- Job: house a camera and tilt it ±100° in a drone's turret.
- Datum: the centre; x is the tilt axis, z the line of sight.
- Yoke: arms at x = ±34 mm, bowl of 54.7 mm radius. A 3 mm pin in the yoke, 30 mm from the axis on the side where the camera looks at 0°, reaches in to x = 31 mm and must stop the ball about 4° past its range.
- Motor: 35 mm across, its rotor's face at x = 21 mm with a 10 mm boss and four M2.5 threads on a 16 mm circle.
- Bearing sleeve: 27 mm across, from x = −33 to −26.5 mm, bonded. A lead passes through it.
- Window: 42 × 2 mm, its back at z = 47 mm.
- Camera: 31 × 40 mm, on a plate that seats at z = −24 mm with screws at y = ±33 mm. It enters from behind, where a cap closes the ball at z = −30 mm.
- Mass, complete: about 0.2 kg.
- Rain; 60 a year.

The ball needs seats facing four ways inside a thin shell. PA12 printed from powder does that without tools at 60 a year. It is filled and painted against rain.

The shell has a 54 mm radius and a 1.6 mm wall. Flats at x = ±33 mm leave 1 mm to each arm, and the sphere clears the bowl by 0.7 mm.

The motor sinks into a 37 mm pocket with a 2 mm floor. The 10 mm hole for its boss is reamed after printing, as it sets the tilt axis. A mandrel through that hole lines up the sleeve opposite, in a pocket with 0.12 mm for glue.

The stop is an arc 3.6 mm wide and 2.3 mm deep in the flat, so the pin runs clear of its bottom.

The window lies in a 42.3 mm recess on a ledge 3 mm wide, where it is bonded. Two pads behind take the camera plate's screws. The back is left open at z = −30 mm for the camera.

CAD program (FreeCAD, mm):

```python
"""Ball. The tilt rotor's boss sits in a reamed hole, and the bearing's sleeve is bonded in on a mandrel through that hole."""

import math
import FreeCAD as App
import Part
from FreeCAD import Vector

BALL_R, BALL_HALF, BALL_WALL, BALL_SPLIT, WINDOW = 54, 33, 1.6, -30, (42, 2, 47)
YOKE_ARM = (34, 39)
TILT_MOTOR = (35, 13, 20, 16, 10, 0)
POCKET_FLOOR = 2
TILT_RANGE = 100
STOP_R, STOP_GROOVE, STOP_SPARE = 30, (3.6, 2.3), 4  # a pin in an arc stops each axis so many degrees past its range
HOUSING = (21.8, 27, 6.5)
CAMERA_BACK = -24
PLATE_SCREWS = 33
FAR = 100


def circle_of(diameter, count=4, start=45):
    return [(diameter / 2 * math.cos(math.radians(start + k * 360 / count)), diameter / 2 * math.sin(math.radians(start + k * 360 / count))) for k in range(count)]


def side_cylinder(x, radius, height, y=0, z=0):
    """Along the tilt axis, from x outward."""
    return Part.makeCylinder(radius, height, Vector(x, y, z), Vector(math.copysign(1, x), 0, 0))


def stop_arc(reach, width):
    """The arc in which a stop pin runs, so many degrees to each side of +z, on the ball's right side."""
    turn = reach + STOP_SPARE
    start, end = 90 - turn, 90 + turn

    def polar(radius, angle):
        return Vector(0, radius * math.cos(math.radians(angle)), radius * math.sin(math.radians(angle)))

    outer, inner = STOP_R + width / 2, STOP_R - width / 2
    arcs = [
        Part.Arc(polar(outer, start), polar(outer, 90), polar(outer, end)),
        Part.Arc(polar(outer, end), polar(STOP_R, end) + polar(width / 2, end + 90), polar(inner, end)),
        Part.Arc(polar(inner, end), polar(inner, 90), polar(inner, start)),
        Part.Arc(polar(inner, start), polar(STOP_R, start) + polar(width / 2, start - 90), polar(outer, start)),
    ]
    face = Part.Face(Part.Wire([arc.toShape() for arc in arcs]))
    return face.translated(Vector(BALL_HALF, 0, 0))


def ball_body(depth=0.0, bottom=-FAR, top=FAR):
    half = BALL_HALF - depth
    sphere = Part.makeSphere(BALL_R - depth).rotated(Vector(0, 0, 0), Vector(0, 0, 1), 90)
    return sphere.common(Part.makeBox(2 * half, 2 * FAR, top - bottom, Vector(-half, -FAR, bottom)))


TILT_FACE = YOKE_ARM[0] - TILT_MOTOR[1]

diameter, glass, seat = WINDOW

# the room inside, less its bosses
room = ball_body(BALL_WALL, top=seat - BALL_WALL)
room = room.cut(side_cylinder(TILT_FACE - POCKET_FLOOR, TILT_MOTOR[0] / 2 + 2.6, 20))
room = room.cut(side_cylinder(-BALL_HALF + HOUSING[2] + 1.5, HOUSING[1] / 2 + 2.5, 20))
room = room.cut(stop_arc(TILT_RANGE, STOP_GROOVE[0] + 2.4).extrude(Vector(-STOP_GROOVE[1] - 1.2, 0, 0)))
for side in (-1, 1):
    room = room.cut(Part.makeBox(7, 31, 11, Vector(-3.5, side * (PLATE_SCREWS + 12) - 15.5, CAMERA_BACK)))

ball = ball_body(bottom=BALL_SPLIT).cut(room)

ball = ball.cut(Part.makeCylinder(diameter / 2 + 0.15, 20, Vector(0, 0, seat)))
ball = ball.cut(Part.makeCylinder(diameter / 2 - 3, 20, Vector(0, 0, seat - 10)))

ball = ball.cut(side_cylinder(TILT_FACE, TILT_MOTOR[0] / 2 + 1, 20))
ball = ball.cut(side_cylinder(TILT_FACE - 5, TILT_MOTOR[4] / 2, 10))
for y, z in circle_of(TILT_MOTOR[3]):
    ball = ball.cut(side_cylinder(TILT_FACE - 5, 1.45, 10, y, z))

ball = ball.cut(stop_arc(TILT_RANGE, STOP_GROOVE[0]).extrude(Vector(-STOP_GROOVE[1], 0, 0)))

ball = ball.cut(side_cylinder(-BALL_HALF + HOUSING[2], HOUSING[1] / 2 + 0.12, 20))
ball = ball.cut(side_cylinder(-BALL_HALF + HOUSING[2] + 5, HOUSING[0] / 2, 10))

for side in (-1, 1):
    ball = ball.cut(Part.makeCylinder(1.15, 24, Vector(0, side * PLATE_SCREWS, CAMERA_BACK - 12)))

result = ball.removeSplitter()
Part.show(result)
```
